The last motor of a robot arm sticks out of the back of the wrist, and its end and plugs need a cover. Use the wrist's rear face as datum, mm.

Fixing threads in that face are four M2.5, 24 apart across and 53.5 apart in height. The motor is 38 square for the first 7, and its encoder then reaches to 24. Its plugs stand out 24.3 to one side of its axis, between 7 and 15 behind the face.

The face is 36 behind the axis about which the wrist swings up and down. The cover swings with it in a slot 72 wide with a round end, whose deepest point is 80 from that axis. The cover goes on last, over the cables, and comes off to reach the plugs.

Nothing loads it but a stray knock. Coolant mist can reach it. Make it for 300 arms a year.

It is a small deep cup with a flange, which comes out of a plain two-part mould, so it is injection moulded in ABS and painted.

The cup is 54 mm wide, 47 mm high and 27.5 mm deep, with a 2 mm wall. Inside, that leaves 1.5 mm behind the encoder and about 0.4 mm beside the plugs. The width can't grow freely, because the corners swing in the slot's round end. I round the end's edge by 3.5 mm; the outermost point then turns at about 67 mm from the axis, where the slot is 80 deep at its middle.

The flange extends only above and below, to 60 mm high, where the screws are. At the sides it stays at 55 mm, within the slot. Draft is 1.2 degrees, and a 1 mm radius at the cup's foot keeps a knock from starting a crack there.

Under a bare flange, coolant mist would creep in to the encoder and the plugs. So the cover goes on with an unbroken 1 mm bead of neutral-cure silicone, laid on the flange 1 mm outside the cup's inner edge and inside the four screws, and the bead is renewed each time the cover comes off. In the upper corner on the plugs' side the wrist's opening reaches 2.5 mm higher than the cup's inside, so there the bead runs 3.5 mm above the cup's inner edge, to meet the face.

CAD program (OpenSCAD, mm):

```openscad
/*
Tail cap. z = 0 is the wrist's rear face, and z points backward; x is across (TAIL_Y) and y is up (TAIL_Z).

WRIST_BACK and TAIL_END are measured from the axis about which the wrist swings.
The flange is set on a 1 mm bead of neutral-cure silicone, laid outside both the cup's inner edge and the wrist's opening, and inside the screws.
*/

$fn = 96;
eps = 0.01;

DRAFT = 1.2;  // degrees
SLOPE = tan(DRAFT);
CLEAR = 2.9;  // for M2.5
WRIST_BACK = -36;
TAIL_Y = 27;
TAIL_Z = 23.5;
TAIL_END = -63.5;
TAIL_WALL = 2;
TAIL_FLANGE = 30;
TAIL_SCREWS = [24, 53.5];
TAIL_DEPTH = WRIST_BACK - TAIL_END;

CROWN_R = 7;
CROWN_EDGE = 3.5;
FLANGE_R = 6;
ROOT_R = TAIL_WALL / 2;


function grid(width, height) =
    [for (s = [[-1, -1], [1, -1], [1, 1], [-1, 1]]) [s[0] * width / 2, s[1] * height / 2]];

function arc(centre, r, from, to, steps) =
    [for (i = [0 : steps]) let (a = from + (to - from) * i / steps) centre + r * [cos(a), sin(a)]];

// The drafted wall's distance from the axis of its corner, at height z.
function side(wall, z) = CROWN_R - wall - SLOPE * z;


// A convex (radius, z) profile, turned at each corner of the crown and spanned between them.
module round_corners(profile) {
    hull()
        for (p = grid(2 * (TAIL_Y - CROWN_R), 2 * (TAIL_Z - CROWN_R)))
            translate(p) rotate_extrude() polygon(profile);
}


module tail_crown(wall, below = 0) {
    top = TAIL_DEPTH - wall;
    r = CROWN_EDGE - wall;
    centre = [side(wall, top - r) - r / cos(DRAFT), top - r];
    round_corners(concat(
        [[0, -below], [side(wall, -below), -below]],
        arc(centre, r, DRAFT, 90, 24),
        [[0, top]]
    ));
}


// The radius along the line where the crown meets the flange.
module tail_root() {
    z = TAIL_WALL + ROOT_R;
    steps = 16;
    points = arc([side(0, z) + ROOT_R / cos(DRAFT), z], ROOT_R, 270, 180 + DRAFT, steps);
    for (i = [0 : steps - 1]) {
        a = points[i];
        b = points[i + 1];
        round_corners([[0, 0], [a[0], 0], a, b, [0, b[1]]]);
    }
}


module tail_outside() {
    tail_crown(0);
    intersection() {
        hull()
            for (p = grid(2 * TAIL_Y + 1 - 2 * FLANGE_R, 2 * TAIL_FLANGE - 2 * FLANGE_R))
                translate(p)
                    cylinder(h = TAIL_DEPTH, r1 = FLANGE_R, r2 = FLANGE_R - SLOPE * TAIL_DEPTH);
        union() {
            translate([-2 * TAIL_Y, -2 * TAIL_Z, 0])
                cube([4 * TAIL_Y, 4 * TAIL_Z, TAIL_WALL]);
            tail_root();
        }
    }
}


module tail_holes() {
    for (p = grid(TAIL_SCREWS[0], TAIL_SCREWS[1]))
        translate([p[0], p[1], -eps])
            cylinder(h = TAIL_WALL + 2 * eps, d = CLEAR);
}


difference() {
    tail_outside();
    tail_crown(TAIL_WALL, below = eps);
    tail_holes();
}
```
